Fixed base of a gas hob's smallest burner, 50,000 a year. Datum: burner axis, hob surface z = 0; mm.
- The 0.6 sheet above has a 27.6 hole. The case's floor is at z = -40.4, and 3 lower in a groove along x, 26 wide at its top, which takes the underside of the gas inlet. Screws of 2.9 hold both, at y = ±20.
- The loose burner head stands at z = 2 on three legs, whose toes centre it in a 22 bore. Its air inlet, 13.4 wide, ends at z = -9.
- Injector: M6 x 0.75, shank 7.5, seat at z = -21, changed from above with a 7 mm socket.
- Gas: 8 mm tube along x at z = -33.5, with M12 x 1 nut and 60 degree olive; port mouth at x = 19.5.
- Two 6 mm probes at radius 25.2, at 120 and 150 degrees, with shoulders at z = -0.6 and clips 2.7 below them.
- Gas-tight at 150 mbar, hot, splashed.

So many interfaces in one hot, gas-tight piece call for a die casting: aluminium A380, drilled and tapped afterwards.

The bowl is open at the top and narrows toward its floor, where a socket still fits round the injector. Its rim stands 2 mm above the hob's surface, which keeps a film of liquid out, and a 0.6 mm lead-in guides the burner head's toes.

Under the sheet is a 2.5 mm flange, with ears for the probes; that thickness suits their clips. Two tapered posts at y = ±20 run down to the case's floor and take a screw at each end, so the cup also props the sheet. A 3 mm web joins them.

The injector's hole runs down from the bowl's floor and meets the 3.5 mm gas bore on the axis. The inlet boss is 16 mm wide at its mouth, which leaves 2 mm of wall round the M12 thread. The hub where the bores meet is thick, so each casting is leak tested.

The model, in CadQuery:

```python
"""Auxiliary cup."""

import cadquery as cq
from math import cos, hypot, radians, sin, tan

TOP = 67
SHEET = 0.6
WELL_H = 7
SEAT_H = 4
FLOOR_Z = TOP - WELL_H
SEAT_Z = FLOOR_Z + SEAT_H
RING, BOWL = 42, 22
MOUTH_Z = -9
WALL = 2.5
CAST_R = 0.6
CUP_RIM, CUP_FLOOR, CUP_HUB, POST_D, PROBE_D, PROBE_ANGLES = 2, -21, -39, 8, 6, (120, 150)  # each probe faces a flame slot
CUP_LEAD = 0.6
JET_THREAD = 6
JET_PITCH = 0.75
JET_SHANK = 7.5
TRAY_Z = 23
TRAY_FLOOR = TRAY_Z + SHEET
SMALL_PILOT = 2.6
TAP_Z = 42.5
OUTLET_Z = -12
TUBE_D = 8
TUBE_Z = TAP_Z + OUTLET_Z
BORE = 3.5
CUP_PORT = 19.5
PORT_BOSS = 8
PORT_THREAD = 12
PORT_DEPTH = 10.5
PORT_SOCKET = 15
NUT_IN = 7.5
OLIVE_CONE = 60
OLIVE_SEAT = 12.7
JET_HOLE = SEAT_Z + CUP_FLOOR - TUBE_Z + 1.5
DOWN = (0, 0, -1)
RIGHT = (1, 0, 0)


def polar(r, angle):
    return r * cos(radians(angle)), r * sin(radians(angle))


def turned(*profile, place=cq.Plane.XY()):
    """A body of revolution about z, from (radius, height) corners; a third number rounds that corner."""
    section = cq.Sketch().polygon([corner[:2] for corner in (*profile, profile[0])])
    for r, z, radius in (corner for corner in profile if len(corner) == 3):
        section.reset().vertices(cq.selectors.NearestToPointSelector((r, z, 0))).fillet(radius)
    body = cq.Workplane("XZ").placeSketch(section.reset()).revolve(360, (0, 0, 0), (0, 1, 0))
    return cq.Workplane(obj=body.val().moved(place.location))


def hole(at, along, d, depth, **more):
    return dict(at=at, along=along, d=d, depth=depth, **more)


def drilled(holes):
    """What the drills and taps take out."""
    cuts = []
    for h in holes:
        r, depth, place = h["d"] / 2, h["depth"], cq.Plane(h["at"], normal=h["along"])
        point = r / tan(radians(118 / 2))
        cuts.append(turned((0, 0), (r, 0), (r, depth), (0, depth + round(point, 6)), place=place))
        if "tap" in h:
            cuts.append(turned((0, 0), (h["tap"] / 2, 0), (h["tap"] / 2, h["tap_depth"]), (0, h["tap_depth"]), place=place))
        if "cone" in h:
            cuts.append(turned((0, h["cone"][0][1]), *h["cone"], (0, h["cone"][1][1]), place=place))
    return cuts


def post_places():
    return [polar(max(RING / 2 - 3, BOWL / 2 + 9), a) for a in (90, 270)]


def probe_places():
    return [polar(RING / 2 + 4.2, a) for a in PROBE_ANGLES]


def olive_cone(r):
    """How long a cone of the olive's angle is from the tube's hole out to r."""
    return (r - TUBE_D / 2 - 0.05) / tan(radians(OLIVE_CONE / 2))


def port_holes(at, along, bore, through):
    """An M12 x 1 port for an 8 mm tube, with a cone that closes the olive on it."""
    cone = [(r, OLIVE_SEAT - olive_cone(r)) for r in (PORT_THREAD / 2 - 0.6, TUBE_D / 2 - 0.1)]
    return [hole(at, along, PORT_THREAD - 1, PORT_DEPTH, tap=PORT_THREAD, tap_depth=NUT_IN + 1.5, cone=cone),
            hole(at, along, TUBE_D + 0.1, PORT_SOCKET), hole(at, along, bore, through)]


CUP_INLET = port_holes((CUP_PORT, 0, TUBE_Z - SEAT_Z), (-1, 0, 0), BORE, CUP_PORT)


def cup_holes():
    return [hole((0, 0, CUP_FLOOR), DOWN, JET_THREAD - JET_PITCH, JET_HOLE, tap=JET_THREAD, tap_depth=JET_SHANK + 1.5),
            *(hole((x, y, z), (0, 0, way), SMALL_PILOT, 10) for x, y in post_places() for z, way in ((-SHEET, -1), (TRAY_FLOOR - SEAT_Z, 1)))]


BOSS_END = cq.Plane((0, 0, TUBE_Z - SEAT_Z), (0, 1, 0), (1, 0, tan(radians(2))))  # leans for draft


def bowl_room():
    return turned((0, CUP_FLOOR), (6.5, CUP_FLOOR, 1), (BOWL / 2 - 0.6, MOUTH_Z, 2), (BOWL / 2, CUP_RIM - CUP_LEAD),
                  (BOWL / 2 + CUP_LEAD, CUP_RIM), (0, CUP_RIM))


def cup_casting():  # its inside corners are filled
    bowl, under, post = BOWL / 2 + WALL, -SHEET - WALL, post_places()[0][1]

    # inlet boss
    cup = turned((0, -2), (PORT_BOSS + 0.6, -2), (PORT_BOSS, CUP_PORT), (0, CUP_PORT),
                 place=cq.Plane((0, 0, TUBE_Z - SEAT_Z), (0, 1, 0), RIGHT))
    cup = cup.cut(cq.Workplane(BOSS_END).rect(40, 40).extrude(-10))
    cup = cup.union(turned((0, CUP_HUB), (5.3, CUP_HUB), (5.8, CUP_FLOOR - 5, 2), (8.6, CUP_FLOOR - 1.5),
                           (bowl - 0.3, MOUTH_Z - 1, 4), (bowl, under), (0, under)))
    # where the hub meets the end of the boss
    cup = cup.edges(cq.selectors.BoxSelector((-1, -6, CUP_HUB - 0.5), (1, 6, CUP_FLOOR - 5), boundingbox=True)).chamfer(CAST_R)

    foot = TRAY_FLOOR - SEAT_Z
    for x, y in post_places():
        cup = cup.union(turned((0, foot), (POST_D / 2 - 0.9, foot), (POST_D / 2, under), (0, under)).translate((x, y, 0)))

    # web between the posts
    web = cq.Workplane(cq.Plane((0, 0, under), RIGHT, DOWN)).rect(3, 2 * post).extrude(under - CUP_FLOOR - 1, taper=1.5)
    cup = cup.union(web)
    # where the web meets the bowl and the posts
    cup = cup.edges(cq.selectors.BoxSelector((-2, -post + 3, CUP_FLOOR + 1.5), (2, post - 3, under - 0.1))).chamfer(CAST_R)

    # flange, with ears for the posts and the probes
    flange = cq.Workplane("XY", origin=(0, 0, -SHEET)).circle(bowl + 2.5).extrude(-WALL)
    flange = flange.union(
        cq.Workplane("XY", origin=(0, 0, -SHEET)).rect(POST_D + 3, 2 * post + POST_D + 2).extrude(-WALL).edges("|Z").fillet(1.5)
    )
    for (x, y), angle in zip(probe_places(), PROBE_ANGLES):
        flange = flange.union(
            cq.Workplane("XY", origin=(x / 2, y / 2, -SHEET))
            .slot2D(hypot(x, y) + PROBE_D + 7.6, PROBE_D + 7.6, angle)
            .extrude(-WALL)
        )
    cup = cup.union(flange)
    underside = cup.faces("|Z").faces(">Z[-2]").val()
    cup = cup.newObject(underside.innerWires()[0].Edges()).chamfer(CAST_R)
    cup = cup.cut(cq.Workplane("XY").pushPoints(probe_places()).circle(PROBE_D / 2 + 0.1).extrude(-2 * WALL))

    # rim, which stands up through the shell
    cup = cup.union(turned((0, -SHEET), (bowl + 0.2, -SHEET), (bowl - 0.2, 0), (bowl - 0.3, CUP_RIM), (0, CUP_RIM)))
    return cup.cut(bowl_room())


cup = cup_casting()
for tool in drilled(CUP_INLET + cup_holes()):
    cup = cup.cut(tool)

result = cup
```
